- The outermost layer of a 10 kV transformer winding is broken at mid-height, and taps on both sides of the break lead to a switch. This part fills the break.
- **Voltage:** up to 120 turns of 8.25 V lie between the two halves, which is 990 V. In the 75 kV impulse test that becomes about 75 x 120 / 1,152 = 7.8 kV.
- **Wire:** 2.75 mm over its enamel. The broken layer has 136 turns where a full one has 142, so 16.5 mm of height is free.
- **Below it:** the paper-covered layer underneath, an oblong 278.5 mm wide and 358.5 mm long with round ends.
- **Over it:** a binding 1 mm thick, which should lie flat across the break.
- **Load:** the winding is pressed endwise, and the upper half must pass that force to the lower.
- **Surroundings:** hot mineral oil, after drying and a vacuum fill.
- **Quantity:** one a coil, three a transformer, 900 a year.

The two half layers must stay apart electrically and still bear on each other. A closed band does both, because it supports the end turns all the way round. Separate blocks would leave the wire unsupported between them when the coil is pressed.

I wind the band from resin-dotted paper, together with the layer itself. It then takes the coil's oblong shape without a tool of its own, and it cures with the coil.

It is 12 mm high. At the impulse test that gives a mean of 7.8 / 12 = 0.65 kV/mm along the band, and it leaves 4.5 mm of the free height for the winder's tolerance.

Its thickness is 2.75 mm, the same as the wire over its enamel. A thinner band would leave a groove under the binding, and part of the end turns would have nothing to press on. A thicker one would lift the binding off the wire.

The model, in FreeCAD:

```python
"""Break spacer. Keeps the halves of the last layer apart, and passes the clamping force from one to the other."""

import FreeCAD as App
import Part
from FreeCAD import Vector

COIL_STRAIGHT = 68
LV_BULGE = 12  # two copper bars thicken the low-voltage winding, which lies inside this one, toward -y, and all that is wound over it is so much longer
LV_R = (79, 99)
HV_R = (129, 142)
HV_TURN_PITCH = 2.75  # over the enamel
BREAK_H = 12  # between the last layer's halves, which are up to 990 V apart, and 8 kV at the impulse test
BREAK_R = (HV_R[1] - HV_TURN_PITCH, HV_R[1])


def bulge(radius):
    return LV_BULGE if radius > LV_R[0] else 0


def oblong(radius, height):
    back = COIL_STRAIGHT / 2
    front = -COIL_STRAIGHT / 2 - bulge(radius)
    z = -height / 2
    a = Vector(radius, front, z)
    b = Vector(radius, back, z)
    c = Vector(-radius, back, z)
    d = Vector(-radius, front, z)
    wire = Part.Wire([
        Part.LineSegment(a, b).toShape(),
        Part.Arc(b, Vector(0, back + radius, z), c).toShape(),
        Part.LineSegment(c, d).toShape(),
        Part.Arc(d, Vector(0, front - radius, z), a).toShape(),
    ])
    return Part.Face(wire).extrude(Vector(0, 0, height))


def oblong_band(radii, height):
    return oblong(radii[1], height).cut(oblong(radii[0], height))


radii = BREAK_R
height = BREAK_H

result = oblong_band(radii, height)
Part.show(result)
```
